- Connects a servo's horn to the lower jaw of a puppet mouth.
- Datum: the horn's outer face; depths count from it toward the servo.
- Horn: 3 mm thick, with a 1.2 mm hole 7.6 mm from its axis. It turns 65°.
- Jaw lug: from 0.3 to 5.3 mm deep, with a 1.2 mm hole 15.5 mm from the jaw's hinge. It turns 37°.
- Distance between the two holes: 39.4 mm, both parallel to the hinge.
- The servo's case begins 7.4 mm deep behind the horn, and its collar, 13 mm across round the horn's axis, at 3.3 mm; nothing stands behind the lug.
- Load: 2.4 N steady, 4 N when speeding up. The servo can stall at 1 N m, and a finger may be in the mouth: the link should give first.
- The lips are adjusted at this link, on the bench.
- Quantity: one a year.

The link has to carry 4 N and yet fail gently. It is 1 mm hard-drawn steel wire, as in paperclips, which yields at some 600 MPa. The lug's middle lies 3.8 mm off the wire's line. At 2.4 N that bends a plain staple to 2.4 × 3.8 / 0.098 = 93 MPa; free to tilt in its holes, it would yield near 600 × 0.098 / 3.8 = 15 N, while the stalled servo could pull 130 N.

It is bent as a staple with a U in its run, and both legs go in from the same side in one movement. The long run passes 0.5 mm outside the horn. The leg in the horn is 7.4 mm long on its centreline and stops 1 mm short of the servo's case. The other is 9 mm long and stands 2.7 mm out behind the lug, room for a push-on keeper. All six bends have a 1 mm centreline radius. Squeezing the U a little shortens the link, spreading it lengthens the link, and either sets the lip.

A plain staple does not give before a finger is pinched. Shutting the mouth pulls on it, so it cannot buckle, and its legs jam after tilting 2° in the lug and 4° in the horn. Then only the 1.3 mm between the lug's face and the wire's line is left to bend, which takes 600 × 0.098 / 1.3 = 45 N and frees hardly a millimetre. So the run has a U 8 mm deep and 4 mm wide, in the half nearer the horn, parallel to the horn's face and pointing away from the horn's axis. It begins 13 mm from the horn's hole, and so stays beside the horn through the whole stroke. At 4 N the U is stressed to 4 × 8 / 0.098 = 327 MPa, and it starts to open near 600 × 0.098 / 8 = 7 N. Its two legs, 16 mm together, can pay out the 15.5 × 0.65 = 10 mm that the lug's hole travels.

The model, in FreeCAD:

```python
"""Lower link.

The origin lies on the long run's centreline, in line with the horn's hole and 1 mm outside the horn's outer face. Depths run along -z, and +y points away from the horn's axis.
"""

import FreeCAD as App
import Part
from FreeCAD import Vector

PLY = 5
DECK_Z = 94.2
HINGE_Y = -38.5
LOWER_Z = 3.8
LOWER_OPEN = -12.7
HINGE_OFF = 1.6  # the hinge line lies this far ahead of the back edge and outside the flap
LUG_X = -32.3  # its face toward the servo
LUG_ALONG = 13.6
LUG_OVER = 3.2
SERVO_Z = 27
SERVO_X = -42  # where its ears bear on the brackets
SERVO_UP = 7.6  # case beyond the ears
HORN_X, HORN_Y = -30, -12
HORN_T = 3
HORN_LEAN = 15  # behind upright, with the mouth open
HORN_LOWER_HOLES = (7.6, 13.3, 17.1)
WIRE_D = 1
WIRE_BEND = 1
LINK_END_X = SERVO_X + SERVO_UP + 1  # the leg in the horn ends just short of the servo's case
KEEPER_L = 2
KEEPER_PLAY = 0.2
KEEPER_TAIL = 0.5
U_FROM = 13  # from the horn's hole, so that the U stays beside the horn
U_W = 4
U_DEPTH = 8  # it opens near 7 N, before the servo can pinch a finger


def upright(x, y, z):
    """The place of a flat piece that stands across the hinge line: its own x points back, its y up."""
    return App.Placement(Vector(x, y, z), App.Rotation(Vector(1, 1, 1), 120))


def point(place, x=0, y=0, z=0):
    return place.multVec(Vector(x, y, z))


DECK = App.Placement(Vector(0, 0, DECK_Z), App.Rotation())
LOWER_JAW = DECK * App.Placement(Vector(0, HINGE_Y, LOWER_Z), App.Rotation(Vector(1, 0, 0), -LOWER_OPEN))
LOWER_FLAP = LOWER_JAW * App.Placement(Vector(0, HINGE_OFF, HINGE_OFF), App.Rotation())
HORN = DECK * upright(HORN_X, HORN_Y, SERVO_Z) * App.Placement(Vector(0, 0, 0), App.Rotation(Vector(0, 0, 1), -HORN_LEAN))
LOWER_LINK_X = HORN_X + HORN_T + WIRE_BEND
LOWER_CRANK = point(HORN, 0, -HORN_LOWER_HOLES[0], LOWER_LINK_X - HORN_X)
LOWER_LEVER = point(LOWER_FLAP, LOWER_LINK_X, -LUG_ALONG, PLY + LUG_OVER)
LOWER_KEEPER_X = LUG_X - KEEPER_PLAY - KEEPER_L


def bent_wire(points, radius):
    """A polyline with its square corners rounded."""
    edges = []
    start = points[0]
    for before, corner, after in zip(points, points[1:], points[2:]):
        back = (before - corner).normalize() * radius
        ahead = (after - corner).normalize() * radius
        centre = corner + back + ahead
        middle = centre + (corner - centre).normalize() * radius
        edges.append(Part.LineSegment(start, corner + back).toShape())
        edges.append(Part.Arc(corner + back, middle, corner + ahead).toShape())
        start = corner + ahead
    edges.append(Part.LineSegment(start, points[-1]).toShape())
    return Part.Wire(edges)


def link_path(length, link_x, keeper_x):
    """A staple along x, with a U in its run: one leg goes through the horn at the origin, the other through the jaw's eye and its keeper."""
    points = [Vector(0, 0, LINK_END_X - link_x), Vector(0, 0, 0),
              Vector(U_FROM, 0, 0), Vector(U_FROM, U_DEPTH, 0), Vector(U_FROM + U_W, U_DEPTH, 0), Vector(U_FROM + U_W, 0, 0),
              Vector(length, 0, 0), Vector(length, 0, keeper_x - KEEPER_TAIL - link_x)]
    return bent_wire(points, WIRE_BEND)


def lower_link_path():
    return link_path((LOWER_LEVER - LOWER_CRANK).Length, LOWER_LINK_X, LOWER_KEEPER_X)


path = lower_link_path()
diameter = WIRE_D

profile = Part.Wire([Part.Circle(Vector(0, 0, LINK_END_X - LOWER_LINK_X), Vector(0, 0, 1), diameter / 2).toShape()])
wire = path.makePipeShell([profile], True, False)

result = wire
Part.show(result)
```
